Two of these posts hold up the cloth roof of a toy stand, so we need 20,000 a year. Each stands on a 12 mm shelf, directly above a 15 x 35 mm post whose line it should continue, with the 35 mm running front to back.

Heights are from the post's foot, and everything lies on the middle of the 35 mm width unless stated:

- From below, midway through the 15 mm, come a connector pin with a 5 mm wood thread, 15 long, and two 6 mm dowels, 11 in front of and behind it, rising 19.
- A 12 mm rod enters the inner face by 5 at height 167, held by a 3.5 x 30 countersunk screw from outside.
- A 12 mm thick arm lies on the outer face, held by 4 x 25 screws at heights 95 and 133.

A child can hang 70 N on the arm, 100 mm forward of the post, or on the rod.

The arm brings 70 x 0.1 = 7 Nm into a slim post with holes in its end. Birch plywood suits that: its crossed layers resist splitting round the pin and dowels. Even at the drilled foot the bending stress is only about 3 MPa.

The section is 15 x 35 mm, to match the post below. The foot has a 3.5 mm pilot for the pin and two 6 mm dowel holes, 20 mm deep, so the dowels never bottom before the foot seats. Its end edges stay square for full contact.

The rod sits in a 12.2 mm blind seat, 5 mm deep, so the wood carries a pull and the screw only keeps the rod in. 70 N bears with 70/(12 x 5) = 1.2 MPa. The screw's head is countersunk outside. The arm's screws get 2.8 mm pilots.

The post ends 11 mm above the rod's centre, with 14 mm corners and 4 mm rounded edges. It is routed, drilled in a jig and varnished.

The part in FreeCAD (millimetres):

```python
"""Upper post, lying on its outer face (z = 0): its foot is at y = 0, and y points up.

POST_TOP and the heights ending in _Z are from the floor under the stand; less foot, they are from the post's foot.
"""

import FreeCAD as App
import Part
from FreeCAD import Vector

BOTH = (-1, 1)
T = 12
SNUG = 0.2
RUN = 0.5
POST_SCREW = (4, 8, 25)
ROD_SCREW = (3.5, 7, 30)
WOOD_PILOT = 0.7
DOWEL_D = 6
LONG_DOWEL_L = 50
PIN_THREAD = 5
PIN_THREAD_L = 15
POST_T, POST_W, POST_EDGE, POST_R = 15, 35, 4, 14
POST_TOP = 881
LEDGE_Z = 691
SPLICE_SET = 11  # a long dowel on each side of the cam pin runs through the shelf into both posts
SPLICE_DEEP = (LONG_DOWEL_L - T) / 2
ROD_D, TOP_ROD_Z = 12, 870
ROD_SEAT = 5  # the rods' ends sit in the posts and arms
ARM_Z = 817
EAR_SCREW = 19

X, Y, Z = Vector(1, 0, 0), Vector(0, 1, 0), Vector(0, 0, 1)


def pilot(screw, share=WOOD_PILOT):
    return round(screw[0] * share, 1)


foot = LEDGE_Z + T
post = Part.makeBox(POST_W, POST_TOP - foot, POST_T, Vector(-POST_W / 2, 0, 0))

# round the two top corners, then the rims of both broad faces, except at the foot
corners = [e for e in post.Edges if e.BoundBox.ZLength > 1 and e.BoundBox.YMin > 1]
post = post.makeFillet(POST_R, corners)
rims = [e for e in post.Edges if e.BoundBox.ZLength < 1 and e.BoundBox.YMax > 1]
post = post.makeFillet(POST_EDGE, rims)

# cam pin and dowels, up from the foot
post = post.cut(
    Part.makeCylinder(pilot([PIN_THREAD]) / 2, PIN_THREAD_L + 2, Vector(0, 0, POST_T / 2), Y)
)
for s in BOTH:
    post = post.cut(
        Part.makeCylinder(DOWEL_D / 2, SPLICE_DEEP + 1, Vector(s * SPLICE_SET, 0, POST_T / 2), Y)
    )

# top rod's seat, in the inner face
rod_y = TOP_ROD_Z - foot
post = post.cut(
    Part.makeCylinder((ROD_D + SNUG) / 2, ROD_SEAT, Vector(0, rod_y, POST_T - ROD_SEAT), Z)
)

# arm's screws
for s in BOTH:
    post = post.cut(
        Part.makeCylinder(pilot(POST_SCREW) / 2, POST_T, Vector(0, ARM_Z - foot + s * EAR_SCREW, 0), Z)
    )

# top rod's screw, countersunk at 90 degrees in the outer face
head_r = ROD_SCREW[1] / 2
post = post.cut(Part.makeCylinder((ROD_SCREW[0] + RUN) / 2, POST_T, Vector(0, rod_y, 0), Z))
post = post.cut(
    Part.makeCone(head_r, 0, head_r, Vector(0, rod_y, 0), Z)
)  # its screw is driven home, not left proud

result = post
Part.show(result)
```
